An emergency stop button sits on each flank of a driverless truck. It needs a carrier plate, the same for both sides, 300 a year.

Centre everything on the button. The truck's wall is 4 mm thick on one side and 6 mm on the other, and has a 96 × 96 mm window with M5 threads at the corners of a 126 mm square. The button takes a 22.3 mm hole. Its neck is 13 mm long and must pass a guard ring of 1.5 mm, the carrier and a 6 mm ring nut, which is 29 mm across. Its contacts reach 47 mm inward. Service staff change the button from outside, and people hit it hard with the flat hand.

The neck decides the thickness. Guard and nut use 7.5 mm of its 13, so at most 5.5 mm is left, and the 6 mm wall could not hold the button itself. A 3 mm plate leaves 2.5 mm in hand and is the same for both sides.

It is laser-cut S235, 150 mm square, flat and painted. Four 5.5 mm holes on the 126 mm square take M5 screws from outside. Undo them, and button, nut and contacts come out through the window together.

The plate overlaps the window by 27 mm all round, so a blow on the button presses it onto the wall and doesn't load the screws. The edge runs 12 mm outside the screws, and its corners are rounded to 8 mm because people walk past them.

The part in CadQuery (millimetres):

```python
"""Stop plate."""

import cadquery as cq

CLEAR = {3: 3.4, 4: 4.5, 5: 5.5, 6: 6.6, 8: 9, 10: 11, 12: 13.5, 16: 17.5}  # ISO 273 clearance holes
SHEET_T = 3
BUTTON_HOLE = 22.3
STOP_PLATE = (150, 150)
STOP_GRID = 126


result = (
    cq.Workplane("XY")
    .box(*STOP_PLATE, SHEET_T, centered=(True, True, False))
    .edges("|Z")
    .fillet(8)
    .faces(">Z")
    .workplane(origin=(0, 0, SHEET_T))
    .hole(BUTTON_HOLE)
    .faces(">Z")
    .workplane(origin=(0, 0, SHEET_T))
    .rarray(STOP_GRID, STOP_GRID, 2, 2)
    .hole(CLEAR[5])
)
```
